A guided barbell runs on two upright rods, with a carriage on each. This part links the carriage's body to the socket that holds the bar. The datum is the rod's axis, at the height of the bar; x points outward, y back.

- Body: upright square tube, 40 × 40, corners rounded to 4 mm, centred on the rod. The part is welded to its outer face, at x = 20.
- Socket: round tube, 42 mm outside, lying along x from 20 to 68, with its axis at y = 50.
- A 4 mm brace plate will be welded across the part's front end and to the same face of the body.
- When the bar lands on its safety stops, the socket is pressed down with 662 N, and more if it is dropped.
- 3,000 a year.

Between the body's back face and the socket there is a gap of 9 mm, so the two can't simply be welded to each other. A short piece of 30 × 30 × 2 tube in S235 bridges it, lying along the body's side.

At the body's back edge it carries 662 N × 30 mm = 20 N·m, which is 10 MPa on 1960 mm³. The rest is reserve for a dropped bar.

The rear end is coped with a 42 mm hole saw, so that it fits round the socket and can be welded along a curved seam. The front end stops at y = −10. The body's face is flat as far as −16, so the 4 mm brace still stands on the flat. Sawn and coped in a jig, welded, then powder coated.

CAD program (CadQuery, mm):

```python
"""Carriage arm.

Drawn along z, which is the brief's y and counts from the rod's axis. Here x points up
and y outward, both from the middle of the tube, which lies at the brief's x = 35.
"""

import cadquery as cq

WALL = 2
ROD_Y = 205
BAR_Y = 255
ARM = 30
ARM_FRONT = -10
SOCKET_TUBE_D = 42

reach = BAR_Y - ROD_Y
length = reach - 12 - ARM_FRONT

outer = (
    cq.Workplane("XY", origin=(0, 0, ARM_FRONT))
    .rect(ARM, ARM)
    .extrude(length)
    .edges("|Z")
    .fillet(2 * WALL)
)
bore = (
    cq.Workplane("XY", origin=(0, 0, ARM_FRONT))
    .rect(ARM - 2 * WALL, ARM - 2 * WALL)
    .extrude(length)
    .edges("|Z")
    .fillet(WALL)
)
socket = (
    cq.Workplane("XZ", origin=(0, 0, reach))
    .circle(SOCKET_TUBE_D / 2)
    .extrude(ARM, both=True)
)

result = outer.cut(bore).cut(socket)
```
